We need a foot for a round steel post, 44 mm across, that guides a pusher rod on a machine's sliding table. The post's axis is the datum. The table is flat and 12 mm thick; its left edge lies 21 mm to the left, and it stays free for 68 mm to the front. A sheet-metal chute has to be attached 24 mm behind the axis, facing rearward. The post's top must end 79 mm above the table, and the post is cut to suit. The rod presses the post up or down with about 36 N. It must be possible to assemble post and chute on the bench and set them on the table as one unit. Oil and chips run over it. Three a year.

Bench assembly decides the shape. The post is screwed on from below, so those screws are out of reach once the unit stands on the table. The pad must therefore reach out from under the post to have screws of its own.

It is 45 mm wide, 79 mm long and 15 mm thick, sawn from bright S235 flat bar, whose faces are flat enough to leave as they are. The mill only drills and counterbores.

Two M6 screws, 24 mm apart under the post, sit with their heads sunk in the underside, so the pad lies flat on the table. Two more, 40 mm in front of the axis, go down into the table with sunk heads, clear of the post.

The rear face carries two M4 threads, 28 mm apart, for the chute. The 15 mm thickness leaves 8 mm under the sunk heads and room for those threads.

The part in FreeCAD (millimetres):

```python
"""Post pad."""

import FreeCAD as App
import Part
from FreeCAD import Vector

BACK = Vector(0, 1, 0)
UP = Vector(0, 0, 1)
DOWN = Vector(0, 0, -1)
PITCH = {3: 0.5, 4: 0.7, 5: 0.8, 6: 1, 8: 1.25, 10: 1.5, 12: 1.75}
CLEARANCE = {3: 3.4, 4: 4.5, 5: 5.5, 6: 6.6, 8: 9, 10: 11}
COUNTERBORE = {4: 8, 5: 10, 6: 11, 8: 15}


class Room:
    """The space that a prismatic piece fills. Its lower front left corner is the piece's origin."""

    def __init__(self, x0, x1, y0, y1, z0, z1):
        self.x0, self.x1, self.y0, self.y1, self.z0, self.z1 = x0, x1, y0, y1, z0, z1
        self.at = Vector(x0, y0, z0)
        self.size = (x1 - x0, y1 - y0, z1 - z0)
        self.x = (x0 + x1) / 2
        self.z = (z0 + z1) / 2


class Fasteners:
    """A set of like screws or nuts. seats: where they bear; way: where their heads point; sunk: depth of the counterbore."""

    def __init__(self, d, length, way, seats, sunk=0):
        self.d, self.length, self.way, self.seats, self.sunk = d, length, way, seats, sunk


SPINDLE_Y = 190
TABLE = Room(545, 989, 10, 286, 985, 997)
POST_X = 566
POST_PAD = Room(TABLE.x0, 590, 135, 214, TABLE.z1, 1012)
POST_SCREWS = Fasteners(6, 20, DOWN, [Vector(POST_X, SPINDLE_Y + y, POST_PAD.z0 + 7) for y in (-12, 12)], sunk=7)
POST_PAD_SCREWS = Fasteners(6, 20, UP, [Vector(x, 150, POST_PAD.z1 - 6.5) for x in (555, 579)], sunk=7)
CHUTE_T = 1.5
CHUTE_SCREWS = Fasteners(4, 8, BACK, [Vector(POST_PAD.x + x, POST_PAD.y1 + CHUTE_T, POST_PAD.z) for x in (-14, 14)])

room = POST_PAD
through = [POST_SCREWS, POST_PAD_SCREWS]
into = [CHUTE_SCREWS]


def hole(piece, d, points, way, depth):
    """Holes into a face that looks that way."""
    for p in points:
        piece = piece.cut(Part.makeCylinder(d / 2, depth, p - room.at, way * -1))
    return piece


def tapped(piece, d, points, way, depth):
    """Threads of that depth, drilled two pitches deeper."""
    pitch = PITCH[d]
    piece = hole(piece, d, points, way, depth)
    return hole(piece, round(20 * (d - pitch) + 0.01) / 20, points, way, depth + 2 * pitch)


def clear(piece, *sets):
    """Clearance holes and counterbores for these screws."""
    for s in sets:
        piece = hole(piece, CLEARANCE[s.d], s.seats, s.way, s.length)
        if s.sunk:
            piece = hole(piece, COUNTERBORE[s.d], s.seats, s.way * -1, s.sunk)
    return piece


def tap(piece, *sets):
    """Threads for these screws."""
    for s in sets:
        piece = tapped(piece, s.d, s.seats, s.way, s.length + 2 * PITCH[s.d])
    return piece


piece = Part.makeBox(*room.size)
piece = clear(piece, *through)
piece = tap(piece, *into)

result = piece.removeSplitter()
Part.show(result)
```
